- Hinge shaft of a robot joint: it swings in a bearing mount and carries a fork at each end. Each fork holds one rod.
- Datum: middle of the shaft.
- Two double-row bearings, bore 20 and width 16, lie from 11 to 27 on each side. Circlips hold their outer rings apart; the shaft must have no end play.
- Each fork bears on the bearing's inner ring at 27, has a round bore of 20 up to 33, then a 14 mm square bore. Its screw and washer seat lies at 53.
- The forks' pins stand at ±93 and must stay parallel.
- Each rod loads its fork across the shaft: 1.4 kN in work, 4.8 kN in an emergency stop.
- 160 a year.

Parallel pins call for a drive that can't slip round, so each end is a square, 13.95 mm in the fork's 14. A key would weaken a shaft this thin.

The square also sets the material. If it took the rod's whole moment at its root, 60.5 mm from the pin, that is 85 Nm in work and 290 Nm in an emergency stop: about 190 and 640 MPa. Hardened and tempered 42CrMo4 carries that; plain steel would bend.

Between the squares are journals of 19.98 mm and a collar of 25 mm, 22 long. The collar is ground to the measured span over the circlips, which takes out the end play. The journals run on to 32.5 mm, so that they centre the forks too.

The shaft ends at 52.5 mm, half a millimetre short of the washer's seat, so the M8 screw always clamps the fork and not the shaft's end. It is turned and tapped from both ends; then the squares are milled and the seats ground.

CAD program (FreeCAD, mm):

```python
"""Cross shaft."""

import FreeCAD as App
import Part
from FreeCAD import Vector

PITCH = {3: 0.5, 4: 0.7, 5: 0.8, 6: 1, 8: 1.25, 10: 1.5, 12: 1.75, 20: 2.5}  # ISO 261 coarse threads
B3004 = (20, 42, 16)
LEAD_IN = 0.5
SLIP, CLOSE = 0.05, 0.02  # play of a slip fit and of a close fit
BARREL_L = 54
COLLAR_D = 25
COLLAR_Y = BARREL_L / 2 - B3004[2]
JOURNAL_D = B3004[0] - CLOSE
SQUARE, SQUARE_R, SQUARE_FROM, SHAFT_END, SHAFT_THREAD = 14, 1.5, 32.5, 52.5, 16


def tapped(shape, size, depth, point, outward):
    pitch = PITCH[size]
    thread = Part.makeCylinder(size / 2, depth, point, -outward)
    core = Part.makeCylinder(round(size - pitch, 1) / 2, depth + 2 * pitch, point, -outward)
    return shape.cut(thread.fuse(core))


def round_bar(d, z0, z1):
    return Part.makeCylinder(d / 2, z1 - z0, Vector(0, 0, z0))


def lead_ins(part, *rims):
    """Chamfers the round edges about the z axis that are given as (diameter, z)."""
    rounds = [e for e in part.Edges if isinstance(e.Curve, Part.Circle)]
    edges = [e for e in rounds if any(abs(2 * e.Curve.Radius - d) < 0.01 and (e.Curve.Center - Vector(0, 0, z)).Length < 0.01 for d, z in rims)]
    return part.makeChamfer(LEAD_IN, edges)


# Its squares keep the two forks' pins parallel. Its collar is ground to the span over its mount's circlips, which leaves no end play
shaft = round_bar(JOURNAL_D, -SQUARE_FROM, SQUARE_FROM)
shaft = shaft.fuse(round_bar(COLLAR_D, -COLLAR_Y, COLLAR_Y)).removeSplitter()
shaft = lead_ins(shaft, (JOURNAL_D, -SQUARE_FROM), (JOURNAL_D, SQUARE_FROM))

width = SQUARE - SLIP
square = Part.makeBox(width, width, 2 * SHAFT_END, Vector(-width / 2, -width / 2, -SHAFT_END))
square = square.makeFillet(SQUARE_R, [e for e in square.Edges if abs(e.CenterOfMass.z) < 0.01])
square = square.makeChamfer(LEAD_IN, [e for e in square.Edges if abs(e.CenterOfMass.z) > SHAFT_END - 0.01])
shaft = shaft.fuse(square).removeSplitter()

for side in (1, -1):
    shaft = tapped(shaft, 8, SHAFT_THREAD, Vector(0, 0, side * SHAFT_END), Vector(0, 0, side))

result = shaft
Part.show(result)
```
